We need the seal between a handle's housing and an outdoor cabinet door, to IP65, from -30 to +80 °C. Take the shaft axis as datum, y up.

The housing has a recess 2 mm deep, 57 wide, from y 25 to -162, with corners of radius 3.5. Two things stand in it: a round land of radius 18.1 at the datum, and a lock box 45.6 square at y -130. The door has 46 mm square cut-outs at both places; a plate fills the upper one. Doors are 2 to 6 mm thick, and the plate is level only with the thinnest: in a 6 mm door its face lies 4 mm back. On doors over 2.5 mm the fitter sticks foam on the plate to make up the difference.

Rain drains from the housing through a slot 8 wide, starting at y -158.2, and must run sideways to two 3 mm notches in the lower rim at x ±11.5. The seal mustn't block that path. The housing is drawn down until its rim meets the door. 20,000 a year.

The joint is long and the door may not be quite flat, so the seal must be soft. I use self-adhesive closed-cell EPDM foam, which takes up hardly any water and stays put on the housing during fitting. It is flat, so a steel-rule die cuts it.

At 3 mm thick in a 2 mm recess it is squeezed 33%. The outline is 56.8 x 186.8, 0.1 inside the recess all round. The holes are a circle of radius 18.3 and a 46.4 square, just clear of land and lock box.

A notch 28 wide, open at the lower edge, joins the drain slot to both rim notches. It leaves a 4.5 mm web below the lock box.

The narrow place is above the upper cut-out, where only 1.9 mm of foam lies on the door. So the foam carries on inward to the round land and seals on the filler plate as well. In a 2.5 mm door it is still squeezed 17% there. Thicker doors need the fitter's foam on the plate: without it, from 3 mm on, the seal no longer presses on the plate and only the 1.9 mm is left.

The model, in CadQuery:

```python
"""Door gasket."""

import cadquery as cq

LOCK_Y = -130
SPIGOT = 45.6
LENGTH = 190
WIDTH = 60
TOP = 26.5
CORNER = 5
SUNK = 0.7
RIM = 0.8
LAND_R = 18
SUMP_W, SUMP_Y, DRAIN_X, DRAIN_W = 8, LOCK_Y - 28.2, 11.5, 3  # water leaves back through the floor, sideways, then down: no wire can follow it
FOAM_T = 3


def gasket_outline(play=0):
    """Outline of the door gasket and of its recess."""
    inset = SUNK + RIM + play
    plan = cq.Sketch().rect(WIDTH - 2 * inset, LENGTH - 2 * inset).vertices().fillet(CORNER - inset)
    return plan.moved(cq.Location((0, TOP - LENGTH / 2, 0)))


lock = (
    cq.Workplane("XY", origin=(0, LOCK_Y, 0))
    .rect(SPIGOT + 0.8, SPIGOT + 0.8)
    .extrude(FOAM_T)
    .edges("|Z")
    .fillet(3)
)

sump = (
    cq.Workplane("XY", origin=(0, SUMP_Y + 0.5 - SUMP_W / 2, 0))
    .rect(2 * DRAIN_X + DRAIN_W + 2, SUMP_W)
    .extrude(FOAM_T)
    .edges("|Z")
    .fillet(1)
)

gasket = (
    cq.Workplane("XY")
    .placeSketch(gasket_outline(0.1))
    .extrude(FOAM_T)
    .cut(cq.Workplane("XY").circle(LAND_R + 0.3).extrude(FOAM_T))
    .cut(lock)
    .cut(sump)
)

result = gasket
```
